Each of a mower's two drive wheels needs an outer cover that hides the axle nut, keeps clippings out and holds a loose trim ring in place, and that service staff can remove. Heights are from the inner face of the wheel's 3 mm web: the axle ends at 26 mm, its nut (13 mm across flats) at 25 and a 24 mm washer at 15.5, the wheel's ribs reach 13 mm out to a radius of 86, and the trim ring has a ledge at 27.8 mm, from radius 88.8 to its bore at 90.2. The web has three slots, 10.8 x 3.5 mm, with their catching edges toward 90, 180 and 0 degrees and 0.15 mm beyond points at radius 66 and at 85, 205 and 325 degrees; it lives in sun, rain and wet grass, at 40,000 covers a year.

Sun and wet call for ASA, moulded with a wall of 2.2 mm. The rim has a radius of 90 mm and rests on the ring's ledge, so fitting the cover also holds the ring.

The dish lies at 19 mm, but the axle reaches 26. Three raised spokes meet in the middle and lift the cover to 29.3 mm there, which leaves about 1 mm over the axle's end; they also stiffen the dish. The hollow under each spoke runs out through the dish's side wall to a radius of 87, which leaves the rim about 3 mm thick there. If it ended inside that wall, at 81, the rim beyond it would be over 5 mm thick, with sinks and voids. The openings in the side wall lie behind the closed rim, so they let no clippings in.

Three hooks snap through the web. Each bends by 0.65 mm over a free length of about 17, a strain of 1.5 x 2.4 x 0.65 / 17² = 0.8%, which ASA stands repeatedly if the hooks' feet are rounded. Each foot therefore has a radius of 0.8 mm all round; a sharp one would about double the strain on the barb's side, which bending stretches, and that is too much for repeated use. Their barbs face in three square directions, so three simple slides free them from the mould. Pressing the barbs back from behind the web frees the cover. A flat 0.5 mm deep on the rim keeps the gate's mark off the ring.

CAD program (build123d, mm):

```python
"""Wheel cover. The wheel's axis is z, which points outward; the inner face of the wheel's web lies at z = 142."""

from math import hypot, radians, sin, tan
from build123d import *

DRAFT = 1
SIDES = (1, -1)
WHEEL_OUT = 171
WEB_Z = 142
RING_R = (90, 97)
COVER_FLOOR, SPOKE_TIP, SPOKE_KNEE = 161, (18, 32), (38, 48)  # angles of a spoke's tip; radius and angle of its root
GATE_FLAT = 0.5  # on the cover's rim, it keeps the gate's vestige off the ring
HOOK_R = 66
HOOK_ANGLE = 85
HOOK_WAYS = (90, 180, 0)  # the ways their barbs face


def outline(points, blends):
    """The edges round the points. A blend rounds that corner over its length; None makes the point pull a curve."""
    count = len(points)
    corners = [i for i in range(count) if blends[i] is not None]

    def beside(i, step):
        leg = points[(i + step) % count] - points[i]
        return points[i] + leg.normalized() * min(blends[i], 0.45 * leg.length)

    edges = []
    for a, b in zip(corners, corners[1:] + corners[:1]):
        if blends[a]:
            edges.append(Edge.make_bezier(beside(a, -1), points[a], beside(a, 1)))
        pulls = [points[(a + k) % count] for k in range(1, (b - a) % count)]
        edges.append(Edge.make_bezier(beside(a, 1), *pulls, beside(b, -1)) if pulls else Edge.make_line(beside(a, 1), beside(b, -1)))
    return edges


def inset(points, walls):
    """A flat polygon with each side moved inward by its wall."""
    sides = [(q - p).normalized() for p, q in zip(points, points[1:] + points[:1])]
    normal = sum((p.cross(q) for p, q in zip(points, points[1:] + points[:1])), Vector()).normalized()
    moved = []
    for i, point in enumerate(points):
        a, b, before, after = normal.cross(sides[i - 1]), normal.cross(sides[i]), walls[i - 1], walls[i]
        c = a.dot(b)
        moved.append(point + ((a + b).normalized() * ((before + after) / 2) if c > 0.97 else (a * (before - c * after) + b * (after - c * before)) / (1 - c * c)))
    return moved


def facet(a, b):
    """The face ruled between two edges; a true plane where they lie in one."""
    corners = [a @ 0, a @ 1, b @ 1, b @ 0]
    twist = (corners[1] - corners[0]).cross(corners[3] - corners[0]).normalized().dot(corners[2] - corners[0])
    flat = a.geom_type == b.geom_type == GeomType.LINE and abs(twist) < 1e-7
    return Face(Wire.make_polygon(corners)) if flat else Face.make_surface_from_curves(a, b)


def skin(sections, blends, wall=0, ruled=False):
    """A solid lofted through polygons; with a wall, the solid that lies so far inside it."""
    sections = [[Vector(p) for p in section] for section in sections]
    blends = blends if isinstance(blends, list) else [blends] * len(sections[0])
    wires = []
    for k, points in enumerate(sections):
        if wall:
            before, after, walls = sections[max(k - 1, 0)], sections[min(k + 1, len(sections) - 1)], []
            normal = sum((p.cross(q) for p, q in zip(points, points[1:] + points[:1])), Vector()).normalized()
            for i in range(len(points)):
                j = (i + 1) % len(points)
                along = after[i] + after[j] - before[i] - before[j]
                walls.append(wall * hypot(1, along.dot(normal.cross(points[j] - points[i]).normalized()) / along.dot(normal)))
            points = inset(points, walls)
        wires.append(outline(points, blends))
    if not ruled:
        return Solid.make_loft([Wire(edges) for edges in wires])
    sides = [facet(a, b) for near, far in zip(wires, wires[1:]) for a, b in zip(near, far)]
    return Solid(Shell([Face(Wire(wires[0])), *sides, Face(Wire(wires[-1]))]))


def at_z(z, points):
    return [(x, y, z) for x, y in points]


def prism(points, way, draft=0, blends=0, wall=0):
    """A polygon drawn out along a way; with draft it narrows as it goes."""
    points, way = [Vector(p) for p in points], Vector(way)
    far = inset([p + way for p in points], [way.length * tan(radians(draft))] * len(points))
    return skin([points, far], blends, wall, ruled=True)


def block(x0, x1, y0, y1, z0, z1, draft=0, blends=0):
    """A box that narrows from z0 to z1."""
    return prism(at_z(z0, [(x0, y0), (x1, y0), (x1, y1), (x0, y1)]), (0, 0, z1 - z0), draft, blends)


def creases(part, hollow=True, least=40):
    """The inside corners of a solid, or its outside ones, where its faces turn by so many degrees at least."""
    met, found = {}, []
    for face in part.faces():
        for edge in face.edges():
            if edge in met:
                at = edge @ 0.5
                turn = face.normal_at(at).cross(met[edge].normal_at(at)).dot(edge % 0.5)
                if (-turn if hollow else turn) > sin(radians(least)):
                    found.append(edge)
            met[edge] = face
    return ShapeList(found)


def off_axis(edge):
    return hypot((edge @ 0.5).X, (edge @ 0.5).Y)


def turned(points):
    """A solid of revolution about z from its section (radius, z)."""
    return Solid.revolve(Face(Wire.make_polygon([(r, 0, z) for r, z in points])), 360, Axis.Z)


def at_hooks(solid):
    return [solid.rotate(Axis.Z, way).moved(Pos(*polar(HOOK_R, HOOK_ANGLE + 120 * k))) for k, way in enumerate(HOOK_WAYS)]


def spokes(wall=0):
    face = [polar(*p) for k in range(3) for p in ((RING_R[0] + 8, SPOKE_TIP[0] + 1 + 120 * k), (RING_R[0] + 8, SPOKE_TIP[1] - 2 + 120 * k), (SPOKE_KNEE[0], SPOKE_KNEE[1] + 120 * k))]
    return prism(at_z(WHEEL_OUT + 0.3 - wall, inset_flat(face, wall * 0.45)), (0, 0, -13), -36)


def inset_flat(points, by):
    return [(p.X, p.Y) for p in inset([Vector(p) for p in points], [by] * len(points))]


lip, top, t = RING_R[0], WHEEL_OUT + 0.3, 2.2
with BuildPart() as dish:
    add(turned([(0, COVER_FLOOR), (81, COVER_FLOOR), (83, COVER_FLOOR + 6.5), (lip - 1.5, top), (lip, top), (lip, top + 2), (0, top + 2)]))
    add(spokes(), mode=Mode.SUBTRACT)
with BuildPart() as room:
    add(spokes(t))
    add(turned([(0, COVER_FLOOR - 5), (lip - 3, COVER_FLOOR - 5), (lip - 3.3, top), (0, top)]), mode=Mode.INTERSECT)  # out through the side wall, to leave no lump at the rim
with BuildPart() as cover:
    add(turned([(0, COVER_FLOOR - t), (82.8, COVER_FLOOR - t), (85, COVER_FLOOR + 5), (lip - 1.7, WHEEL_OUT - 2.6), (lip - 1.6, WHEEL_OUT - 1.2), (lip, WHEEL_OUT - 1.2), (lip - 0.1, top), (0, top)]))
    add([dish.part, room.part], mode=Mode.SUBTRACT)
    fillet(creases(cover.part).filter_by(lambda edge: off_axis(edge) < lip - 3), t / 2)
    add(block(-20, 20, lip - GATE_FLAT, lip + 1, WHEEL_OUT - 2, top + 1, -DRAFT), mode=Mode.SUBTRACT)
    hook = [(-2.2, COVER_FLOOR - 1), (0.2, COVER_FLOOR - 1), (0, WEB_Z), (0.8, WEB_Z - 0.05), (0.8, WEB_Z - 0.7), (-0.6, WEB_Z - 3.5), (-1.7, WEB_Z - 3.5)]
    add(at_hooks(skin([[(r, s * (4.7 + (z - WEB_Z) * 0.011), z) for r, z in hook] for s in SIDES], 0, ruled=True)))
    fillet(creases(cover.part).filter_by(lambda edge: abs((edge @ 0.5).Z - COVER_FLOOR + t) < 0.01), 0.8)  # the hooks' feet

result = cover.part
```
